Please design the long rear floor member of a packing cell's frame, 12 a year. It closes a gap of 2,000 mm between two posts, from 110 to 310 mm above the floor, and doubles as the duct for the conveyors' cables and air lines. These come in through the posts at both ends.

Lines leave toward the front at five points, given from the left end and from mid-height: 70 mm at -40, 1,330 at 0, 1,390 at -40, 1,650 at +40 and 1,870 at -75. A bundle is up to 22 mm across, and each exit gets a standard snap-in grommet.

Two bearers, 100 mm square, are welded to the front face at 190 and 1,230 mm, flush with the top; an 80 mm leg stands on top at 1,560 mm. Allow 3 kN at any point. The floor is often sticky and wet.

A hollow section does both jobs: it carries the bearers, and it shields the cables from drips and broken glass without a separate duct. I take 100 x 200 x 5 mm S235 tube, sawn to 2,000 mm and painted with the frame.

With 3 kN at midspan the moment is 3,000 x 2,000 / 4 = 1.5 kNm, which gives about 10 MPa.

The five exits are 25 mm holes through the front wall only. A grommet for that hole leaves 22.4 mm, just enough for the 22 mm bundle. All of them miss the bearers: the nearest edge is 1,317 mm from the left end, and the bearer stops at 1,280. The lowest hole's middle is 25 mm above the underside, still on the flat of the wall. They are drilled in a jig.

The grommets are not watertight, and spilt drink can run in along the lines. Without a drain, liquid would stand nearly 9 mm deep round the cables before it reached the lowest exit. Two 10 mm holes through the underside, 50 mm from each end, let it out onto the floor. They are drilled before the tube is painted.

The part in OpenSCAD (millimetres):

```openscad
// Rear sill. Its z runs along it from the left end; in the frame, its y points up from mid-height and its -x to the front.
//
// The posts' and exits' places below are measured from the frame's left end and up from the floor.

$fn = 96;

Z_SILL = 310;
REAR_POST = [150, 150, 6];
BEAM = [100, 200, 5];
REAR_POST_X = [75, 1255, 3405];
CABLE_HOLE = 25;
DRAIN = 10;  // holes in the underside let spilt drink out
DRAIN_IN = 50;  // their distance from each end
SILL_WAYS = [[2980, 250], [2660, 210], [1400, 170], [3200, 135]];
AIR_WAY = [2720, 170];
eps = 0.01;

start = REAR_POST_X[1] + REAR_POST[0] / 2;
length = REAR_POST_X[2] - REAR_POST[0] / 2 - start;

module rounded_rectangle(w, h, r) {
    offset(r = r) square([w - 2 * r, h - 2 * r], center = true);
}

// Hollow section along z.
module tube(size, length) {
    w = size[0];
    h = size[1];
    wall = size[2];
    linear_extrude(height = length)
        difference() {
            rounded_rectangle(w, h, 2 * wall);
            rounded_rectangle(w - 2 * wall, h - 2 * wall, wall);
        }
}

// Cutter through one wall, from its outer face at z = 0 inwards along z.
module bore(d, wall) {
    translate([0, 0, -eps]) cylinder(d = d, h = wall + 2 * eps);
}

difference() {
    tube(BEAM, length);

    for (way = concat(SILL_WAYS, [AIR_WAY]))
        translate([-BEAM[0] / 2, way[1] - Z_SILL + BEAM[1] / 2, way[0] - start])
            rotate([0, 90, 0]) bore(CABLE_HOLE, BEAM[2]);

    for (z = [DRAIN_IN, length - DRAIN_IN])
        translate([0, -BEAM[1] / 2, z])
            rotate([-90, 0, 0]) bore(DRAIN, BEAM[2]);
}
```
